Upper half of a folding arm that carries one motor of a 42 g quadcopter. Heights are from the plane where it meets the arm's lower half; lengths are from the upright pivot.

- Pivot: a fixed 3.3 mm post. A fixed cheek lies 2.3 mm above the plane. The arm folds 115° by hand. Open, its side stops against a fixed wall 3.03 mm from its centreline, on one side or the other according to the corner.
- Motor: can 7 mm across and 16 long, axis upright at 20 mm, top face at 6.35 mm, with a 2.3 mm boss and a 1 mm shaft on top. The propeller's hub starts at 7.9 mm.
- The motor pulls up with 0.2 N and twists with 0.9 mN·m.
- Two 0.5 mm leads run from the motor's lower end into the body past the pivot. They must not rub on the post or be pinched at any fold angle.
- The halves join by hand, without screws or glue.
- Lower half: ribbed sockets for 1.2 mm pins at 6.5 and 12 mm; a motor tube 9.3 mm across, with a barb on its far side that stands out 0.4 mm and reaches from the plane to 0.7 mm below it; and round the post a 4.4 mm sleeve that rises 0.45 mm above the plane.
- One shape for all four corners, left and right: 800,000 a year.
- Must take 1 m falls.

One shape for both sides means an arm that is symmetrical about its centreline. At 800,000 a year it is an ABS injection moulding.

The motor goes up into a cap, where six ribs on a 6.9 mm circle are crushed by the 7 mm can over 5.5 mm of its length. Thrust pushes the can against the cap's 1.05 mm top. That top ends 0.5 mm below the propeller hub and has a 5.2 mm hole for the boss.

The beam is 6 mm wide and hollow, so the leads lie inside. At the pivot a sleeve 4.4 mm across keeps them off the post, and the back of the eye is open, so they can leave at any fold angle. The sleeve's wall is only 0.5 mm, but it is short.

Two low ribs on top run 0.05 mm under the cheek. To join the halves, two 1.2 mm pins press into the lower one, and a stirrup beyond the motor snaps over it.

The model, in CadQuery:

```python
"""Arm top."""

import math
import cadquery as cq

THIN_WALL, POD_WALL, THIN_RIB = 1.05, 1, 0.9  # ABS
SEAM_Z = 20.3
ARM_LENGTH = 20
FORK_Z1 = 22.6
POST_D = 3.3
JOURNAL_PLAY = 0.15
END_PLAY = 0.05
SKID_V, SKID_W, SKID_H, SKID_U = 1.9, 0.7, 0.15, (-2.6, 5.8)  # two low ribs on the arm bear on the upper cheek
BEAM_W = 6
BEAM_Z1 = FORK_Z1 - END_PLAY - SKID_H
BEAM_EDGE = 0.25
EYE_R = 3.8
SLEEVE_R, SLEEVE_Z, CHANNEL_R, WINDOW_ANGLE = 2.2, SEAM_Z + 0.5, 2.8, 100  # the leads' way through the eye
POD_R = 9.3 / 2  # the least wall that fills round the motor
CAP_DRAFT = 0.75
CAP_Z = 27.7
CAP_HOLE = 5.2
COLLAR_R = 5.1
COLLAR_H = 1
DUCT_W, DUCT_REACH = 4.5, 5.3
GUSSET_V, GUSSET_L, GUSSET_H = 1.7, 1.3, 1.3
STIRRUP_W, STIRRUP_TOP, BARB_Z, BARB_CATCH = 5.6, 23.5, 19.5, 0.3
STIRRUP_LEG, STIRRUP_REACH, STIRRUP_Z0 = 1.15, 5.85, 18.3  # stout enough to fill
ARM_PINS, ARM_PIN_D, ARM_PIN_Z = (6.5, 12), 1.2, 19.3
CRUSH_R = 0.3
CAN_SQUEEZE = 0.1
MOTOR_D = 7
SEAT_L = 5.5
MOTOR_Z = CAP_Z - THIN_WALL
FIT = 0.1


def level(z):
    return cq.Workplane("XY", origin=(0, 0, z))


def polar(radius, degrees):
    return radius * math.cos(math.radians(degrees)), radius * math.sin(math.radians(degrees))


def block(x0, x1, y0, y1, z0, z1, taper=0):
    """A box drawn at z0, which narrows by taper toward z1."""
    return (
        level(z0)
        .center((x0 + x1) / 2, (y0 + y1) / 2)
        .rect(abs(x1 - x0), abs(y1 - y0))
        .extrude(z1 - z0, taper=taper)
    )


def pin(x, y, d, z0, z1, taper=0):
    """A round pin of diameter d at z0, which narrows by taper toward z1."""
    height = abs(z1 - z0)
    start, direction = cq.Vector(x, y, z0), cq.Vector(0, 0, 1 if z1 > z0 else -1)
    if taper:
        end_r = d / 2 - height * math.tan(math.radians(taper))
        solid = cq.Solid.makeCone(d / 2, end_r, height, start, direction)
    else:
        solid = cq.Solid.makeCylinder(d / 2, height, start, direction)
    return cq.Workplane(obj=solid)


def beam(z):
    """Half of the beam and its eye, from the seam to z."""
    return (
        pin(0, 0, 2 * EYE_R, SEAM_Z, z, 1)
        .union(block(0, ARM_LENGTH - 2.5, -BEAM_W / 2, BEAM_W / 2, SEAM_Z, z, 1))
        .faces(">Z")
        .edges()
        .chamfer(BEAM_EDGE)
    )


def beam_room(z):
    """The room in the beam and its eye, with round corners where they meet."""
    half, end = BEAM_W / 2 - THIN_WALL, ARM_LENGTH - 2.5 - POD_WALL
    blend = 1.5
    blend_x = math.sqrt((CHANNEL_R + blend) ** 2 - (half + blend) ** 2)
    ratio = CHANNEL_R / (CHANNEL_R + blend)
    meet_x, meet_y = blend_x * ratio, (half + blend) * ratio
    return (
        level(SEAM_Z)
        .moveTo(end, -half)
        .lineTo(end, half)
        .lineTo(blend_x, half)
        .tangentArcPoint((meet_x, meet_y), relative=False)
        .threePointArc((-CHANNEL_R, 0), (meet_x, -meet_y))
        .tangentArcPoint((blend_x, -half), relative=False)
        .close()
        .extrude(z - SEAM_Z)
    )


def pod():
    """The motor's tube, with the duct of its leads on the inner side."""
    duct, side = ARM_LENGTH - DUCT_REACH, DUCT_W / 2
    corner, blend = 0.7, 0.5
    # the blend between duct and tube: its centre, and where it meets the tube
    blend_y = side + blend
    blend_x = ARM_LENGTH - math.sqrt((POD_R + blend) ** 2 - blend_y**2)
    ratio = POD_R / (POD_R + blend)
    meet_x, meet_y = ARM_LENGTH + (blend_x - ARM_LENGTH) * ratio, blend_y * ratio
    return (
        level(SEAM_Z)
        .moveTo(duct, side - corner)
        .lineTo(duct, corner - side)
        .tangentArcPoint((duct + corner, -side), relative=False)
        .lineTo(blend_x, -side)
        .tangentArcPoint((meet_x, -meet_y), relative=False)
        .threePointArc((ARM_LENGTH + POD_R, 0), (meet_x, meet_y))
        .tangentArcPoint((blend_x, side), relative=False)
        .lineTo(duct + corner, side)
        .tangentArcPoint((duct, side - corner), relative=False)
        .close()
        .extrude(CAP_Z - SEAM_Z, taper=CAP_DRAFT)
        .faces(">Z")
        .edges()
        .fillet(0.35)
    )


def arm_top_room():
    duct = cq.Sketch().rect(DUCT_REACH, DUCT_W - 2 * POD_WALL).vertices().fillet(0.3)
    duct_room = (
        level(SEAM_Z)
        .center(ARM_LENGTH - DUCT_REACH / 2 + POD_WALL, 0)
        .placeSketch(duct)
        .extrude(MOTOR_Z - SEAM_Z, taper=CAP_DRAFT)
    )
    return (
        beam_room(BEAM_Z1 - THIN_WALL)
        .union(duct_room)
        .union(pin(ARM_LENGTH, 0, 2 * (POD_R - POD_WALL), SEAM_Z, MOTOR_Z, CAP_DRAFT))
    )


def lead_window():
    """Opens the back of the eye between two round wall ends. The leads cross the rim at 120 degrees when the arm is open and at 235 when it is folded."""
    height = BEAM_Z1 - THIN_WALL - SEAM_Z
    wall_ends = (
        level(SEAM_Z)
        .pushPoints([polar((EYE_R + CHANNEL_R) / 2, s * WINDOW_ANGLE) for s in (1, -1)])
        .circle((EYE_R - CHANNEL_R) / 2 - 0.03)
        .extrude(height)
    )
    return (
        level(SEAM_Z)
        .polyline([(0, 0), polar(6, WINDOW_ANGLE), polar(9, 180), polar(6, -WINDOW_ANGLE)])
        .close()
        .extrude(height)
        .cut(wall_ends)
    )


def make_arm_top():
    """The upper half of the beam with the motor's cap; the pivot is the z axis, and the plane where the halves meet is z = 20.3."""
    arm = pod().union(beam(BEAM_Z1))
    for v in (SKID_V, -SKID_V):
        arm = arm.union(block(*SKID_U, v - SKID_W / 2, v + SKID_W / 2, BEAM_Z1, BEAM_Z1 + SKID_H, 30))
    collar = pin(ARM_LENGTH, 0, 2 * COLLAR_R, SEAM_Z, SEAM_Z + COLLAR_H).faces(">Z").edges().chamfer(0.3)
    arm = arm.union(collar)

    # the collar is open between the stirrup's legs
    gap = STIRRUP_W / 2 - STIRRUP_LEG
    opening = block(
        ARM_LENGTH + POD_R - 1.5, ARM_LENGTH + POD_R + 1.5, -gap, gap, SEAM_Z, SEAM_Z + COLLAR_H
    ).cut(pin(ARM_LENGTH, 0, 2 * POD_R + FIT, SEAM_Z, SEAM_Z + COLLAR_H))
    arm = arm.cut(opening)

    duct = ARM_LENGTH - DUCT_REACH
    for v in (GUSSET_V, -GUSSET_V):
        gusset = (
            cq.Workplane("XZ", origin=(0, v, 0))
            .polyline([
                (duct - GUSSET_L, BEAM_Z1),
                (duct + 0.8, BEAM_Z1),
                (duct + 0.8, BEAM_Z1 + GUSSET_H),
                (duct, BEAM_Z1 + GUSSET_H),
            ])
            .close()
            .extrude(THIN_RIB / 2, both=True)
        )
        arm = arm.union(gusset)

    near, far = ARM_LENGTH + POD_R - 0.35, ARM_LENGTH + STIRRUP_REACH
    slope = (
        cq.Workplane("XZ")
        .polyline([(far, SEAM_Z + 0.5), (far, STIRRUP_TOP), (near - 0.1, STIRRUP_TOP)])
        .close()
        .extrude(STIRRUP_W, both=True)
    )
    for s in (1, -1):  # legs of the stirrup
        sides = s * (STIRRUP_W / 2 - STIRRUP_LEG), s * STIRRUP_W / 2
        arm = arm.union(block(near + 0.1, far, *sides, STIRRUP_Z0, SEAM_Z))
        arm = arm.union(block(near - 1, far, *sides, SEAM_Z, STIRRUP_TOP, 1).cut(slope))

    inner = ARM_LENGTH + POD_R + FIT
    bar = (  # its bar, with a lead-in for the barb
        cq.Workplane("XZ")
        .polyline([
            (inner + BARB_CATCH, STIRRUP_Z0),
            (far, STIRRUP_Z0),
            (far, BARB_Z),
            (inner, BARB_Z),
            (inner, STIRRUP_Z0 + 0.55),
        ])
        .close()
        .extrude(STIRRUP_W / 2, both=True)
    )
    arm = arm.union(bar).cut(arm_top_room())

    for k in range(6):  # ribs that the motor's can crushes, each with a lead-in
        x, y = polar((MOTOR_D - CAN_SQUEEZE) / 2 + CRUSH_R, 30 + 60 * k)
        arm = arm.union(pin(ARM_LENGTH + x, y, 2 * CRUSH_R, MOTOR_Z, MOTOR_Z - SEAT_L))
        arm = arm.union(pin(ARM_LENGTH + x, y, 2 * CRUSH_R, MOTOR_Z - SEAT_L, MOTOR_Z - SEAT_L - 0.6, 22))

    arm = arm.cut(lead_window())
    arm = arm.cut(pin(ARM_LENGTH, 0, CAP_HOLE, MOTOR_Z, CAP_Z))
    arm = arm.union(pin(0, 0, 2 * SLEEVE_R, SLEEVE_Z, BEAM_Z1 - THIN_WALL))  # keeps the leads off the post
    arm = arm.cut(pin(0, 0, POST_D + JOURNAL_PLAY - 0.04, SEAM_Z, FORK_Z1))
    for u in ARM_PINS:
        arm = arm.union(pin(u, 0, ARM_PIN_D, BEAM_Z1 - THIN_WALL, ARM_PIN_Z + 0.2))
        arm = arm.union(pin(u, 0, ARM_PIN_D, ARM_PIN_Z + 0.2, ARM_PIN_Z, 30))
    return arm


result = make_arm_top()
```
